A spool of welding wire stands beside a robot on a floor stand, and this is its upright. Heights count from the top of the foot plate on which it stands. A 5 mm steel mast, which carries the spool, lies against one side of the upright from 375 mm up. Two M6 screws hold it at 389 and 417 mm, 25 mm in from the upright's edge. The spool's cover lies close to the mast's other face, so no head or nut may stand there. Spool, cover and mast weigh under 10 kg. The worst load is a tug of 100 N on the wire conduit, 592 mm up. The shop floor may be wet. A plastic plug shuts the upright's top and reaches 9 mm into it, and a 12 mm hole in the foot plate drains it. One stand goes with each of 150 robots a year.

A tug of 100 N at 592 mm bends the foot of the upright with 59 N·m. A square steel tube of 50 × 3 mm has a section modulus of 7,800 mm³ and sees 8 MPa. It is chosen for a flat side to screw the mast to, not for strength. At this volume it is sawn from stock, drilled, welded to its foot and powder coated.

The tube is 435 mm long, so it ends 18 mm above the upper screw. The mast's far face has to stay clear, so the screws go in from inside the tube and thread into the mast. The wall against the mast has two 6.6 mm holes. Opposite each, the outer wall has one of 11 mm, which lets the 10 mm screw head and its key through.

The model, in FreeCAD:

```python
"""Stand post. z = 0 lies on the floor, 5 mm below the top of the foot plate."""

import FreeCAD as App
import Part
from FreeCAD import Vector

CLEARANCE = {2.5: 2.9, 3: 3.4, 3.5: 4, 4: 4.5, 5: 5.5, 6: 6.6, 8: 9, 10: 11}
STAND_FOOT_T = 5
STAND_POST = 50
STAND_T = 3
STAND_HEIGHT = 440
POST_AXIS = Vector(-STAND_POST / 2, STAND_POST / 2, 0)
MAST_SCREWS_D = 6
MAST_SCREWS = [Vector(-STAND_T, STAND_POST / 2, z) for z in (394, 422)]
MAST_ACCESS, MAST_ACCESS_D = [at - Vector(STAND_POST - STAND_T, 0, 0) for at in MAST_SCREWS], 11


def prism(width, radius, z, height):
    """A square bar about the post's axis, with rounded upright edges."""
    corner = POST_AXIS + Vector(-width / 2, -width / 2, z)
    box = Part.makeBox(width, width, height, corner)
    return box.makeFillet(radius, [e for e in box.Edges if abs(e.Length - height) < 1e-6])


def holes(places, d, depth, above=1):
    """Holes along +x that go depth below each place and start above it."""
    return [Part.makeCylinder(d / 2, above + depth, at - Vector(above, 0, 0), Vector(1, 0, 0)) for at in places]


post = prism(STAND_POST, 2 * STAND_T, STAND_FOOT_T, STAND_HEIGHT - STAND_FOOT_T)
post = post.cut(prism(STAND_POST - 2 * STAND_T, STAND_T, 0, STAND_HEIGHT + 1))
for hole in holes(MAST_SCREWS, CLEARANCE[MAST_SCREWS_D], STAND_T + 0.01):
    post = post.cut(hole)
for hole in holes(MAST_ACCESS, MAST_ACCESS_D, STAND_T + 0.01):
    post = post.cut(hole)

result = post.removeSplitter()
Part.show(result)
```
